Carton dust packs into the socket of a roller screw that lies deep in a carriage's sloping aluminium shoulder, and this plug keeps it out. The hole is 12.5 mm across and 3 mm deep, down to a flat step round an 8.4 mm bore; the screw head lies 1.7 mm below that step. The plug must stay in at accelerations of 150 m/s², end flush with the shoulder, go in by hand pressure, and come out with a pointed tool when the roller is changed, after which it is thrown away. We use 12,000 a year.

A throwaway part in these numbers wants to be a sixth of a gram of moulded plastic. PP is cheap, and tough enough to be squeezed without cracking.

I make it a cup, open downward. The skirt is 12.6 mm outside, 0.1 over the hole, and about 0.75 mm thick, so it gives a little and grips. Its lower edge is bevelled to start in the hole, and its end lands on the step at 3 mm, which brings the top flush without care. The top is only 1 mm thick: a point goes through it and levers the cup out, and there is free depth before the point meets the screw.

Inside, the skirt thickens by 0.1 mm toward the top so that the core pulls out. The gate sits on the skirt's edge, so the visible face stays clean.

The part in CadQuery (millimetres):

```python
"""Shoulder plug."""

import cadquery as cq

EDGE = 0.25
PLUG_D, PLUG_T, PLUG_GRIP = 12.5, 3, 0.1
PLUG_WALL, PLUG_SKIRT = 1, 0.7  # pierced and levered out; a spare roller comes with a new one


def turned(points):
    """Revolve a half section (radius, z) about z."""
    return cq.Workplane("XZ").polyline(points).close().revolve(360, (0, 0), (0, 1))


def plug_outline():
    """Radius and z round half of the plug: a cup whose skirt grips the bore."""
    outside, inside = (PLUG_D + PLUG_GRIP) / 2, PLUG_D / 2 - PLUG_SKIRT
    return [(0, 0), (outside, 0), (outside, 2 * EDGE - PLUG_T), (outside - EDGE, -PLUG_T), (inside, -PLUG_T), (inside - 0.1, -PLUG_WALL - EDGE),
            (inside - 0.1 - EDGE, -PLUG_WALL), (0, -PLUG_WALL)]


result = turned(plug_outline())
```
